At the front, a drone's spray tank hangs from a level crossbar, one link on each side. Design that link.

Measure out from the aircraft's centreline and down from the bar's top face. The bar is box tube, 30 mm wide and 20 high. It ends 312 mm out and has upright holes for M6 bolts at 272 and 300. The tank's side carries a boss with an M6 thread, 87 mm down; its end face is 317 mm out and looks outward. Both holes and boss lie on the bar's middle line. The load cells stand on the bar far inboard, at 150.

In a hard landing each side pulls down with about 200 N. The tank comes off for cleaning, so the boss's screw must be reachable from the side. We need 600 a year. Concentrate leaks onto this area.

A level seat on the bar and an upright face on the boss make an angle, and one bend gives it. I cut a strip 40 mm wide from 3 mm 5052-H32 by laser and fold it on the brake. Then it is anodised, since leaked concentrate can pit bare aluminium.

The upper leg lies on the bar and takes both M6 bolts, so the link can't turn. It begins at 260 mm, 12 mm inboard of the first bolt. The bend has an inner radius of 3 mm and brings the hanging leg's inner face to 317 mm, flat on the boss. That leg runs 18 mm past its hole, which faces outward for the hexagon key.

The pull acts 6.5 mm beyond the bar's end: 200 × 6.5 / (40 × 3² / 6) = 22 MPa. That is far below what the sheet stands, and leaves room for a tank that swings or surges.

The model, in build123d:

```python
"""Tank strap."""

from math import hypot, radians, sin, tan
from build123d import *

TRAY_Z = 597
TANK_HALF = 305
BOSS_H = 12
STRAP_T = 3
STRAP_W = 40
STRAP_Z = 490
STRAP_BOLTS = (272, 300)
CELL = (24, 100, 20)
CLEAR = {3: 3.4, 4: 4.5, 5: 5.5, 6: 6.6, 8: 9, 10: 10.5}
CUT = Mode.SUBTRACT
Z = Vector(0, 0, 1)


def outline(corners, on=Plane.XY):
    """A polygon; a third number rounds that corner."""
    points = [Vector(*c[:2]) for c in corners]
    if sum(a.cross(b).Z for a, b in zip(points, points[1:] + points[:1])) < 0:
        return outline(corners[::-1], on)
    runs = []
    for k, (corner, at) in enumerate(zip(corners, points)):
        back, ahead = (points[k - 1] - at).normalized(), (points[(k + 1) % len(points)] - at).normalized()
        half, r = radians(back.get_angle(ahead)) / 2, sum(corner[2:])
        runs.append([at + back * r / tan(half), at + (back + ahead).normalized() * r * (1 / sin(half) - 1), at + ahead * r / tan(half)] if r else [at])
    with BuildSketch(on) as sketch:
        with BuildLine():
            for run, following in zip(runs, runs[1:] + runs[:1]):
                if len(run) > 1:
                    ThreePointArc(*run)
                Line(run[-1], following[0])
        make_face()
    return sketch.sketch


def span(x0, x1, y0, y1, mode=Mode.ADD):
    with Locations(((x0 + x1) / 2, (y0 + y1) / 2)):
        Rectangle(abs(x1 - x0), abs(y1 - y0), mode=mode)


def disc(x, y, d, mode=Mode.ADD):
    with Locations((x, y)):
        Circle(d / 2, mode=mode)


def past_bend(start, end, angle, t):
    """The plane of a flange that leaves to the left of an edge; the inner radius is one thickness."""
    edge = Plane((*start, 0), x_dir=(end[0] - start[0], end[1] - start[1], 0), z_dir=Z).location
    centre = 2 * t if angle > 0 else -t
    return edge, centre, edge * Pos(0, 0, centre) * Rot(angle, 0, 0) * Pos(0, 0, -centre)


def fold(panel, t, at=Location()):
    """Sheet metal: a panel is a sketch and its flanges, each (start, end, angle, panel)."""
    sketch, flanges = panel
    extrude(at * sketch, t)
    for start, end, angle, flange in flanges:
        edge, centre, beyond = past_bend(start, end, angle, t)
        length = hypot(end[0] - start[0], end[1] - start[1])
        root = outline([(0, 0), (length, 0), (length, t), (0, t)], Plane.XZ)
        hinge = Plane(at * edge * Pos(0, 0, centre))
        revolve(at * edge * root, Axis(hinge.origin, hinge.x_dir * (1 if angle > 0 else -1)), abs(angle))
        fold(flange, t, at * beyond)


def plate(x0, x1, y0, y1, holes=(), windows=(), flanges=()):
    """A rectangular panel with holes (x, y, d) and windows (x, y, width, height, radius)."""
    with BuildSketch() as sketch:
        span(x0, x1, y0, y1)
        for x, y, d in holes:
            disc(x, y, d, CUT)
        for x, y, w, h, r in windows:
            with Locations((x, y)):
                RectangleRounded(w, h, r, mode=CUT)
    return sketch.sketch, list(flanges)


HANGER_TOP = TRAY_Z - CELL[2]


def strap_panel():
    bend, half = TANK_HALF + BOSS_H - STRAP_T, STRAP_W / 2
    drop = HANGER_TOP - STRAP_T - STRAP_Z
    return plate(STRAP_BOLTS[0] - 12, bend, -half, half, [(x, 0, CLEAR[6]) for x in STRAP_BOLTS],
                 flanges=[((bend, half), (bend, -half), -90, plate(0, STRAP_W, 0, drop + 18, [(half, drop, CLEAR[6])]))])


panel = strap_panel()
t = STRAP_T

with BuildPart() as part:
    fold(panel, t)

result = part.part
```
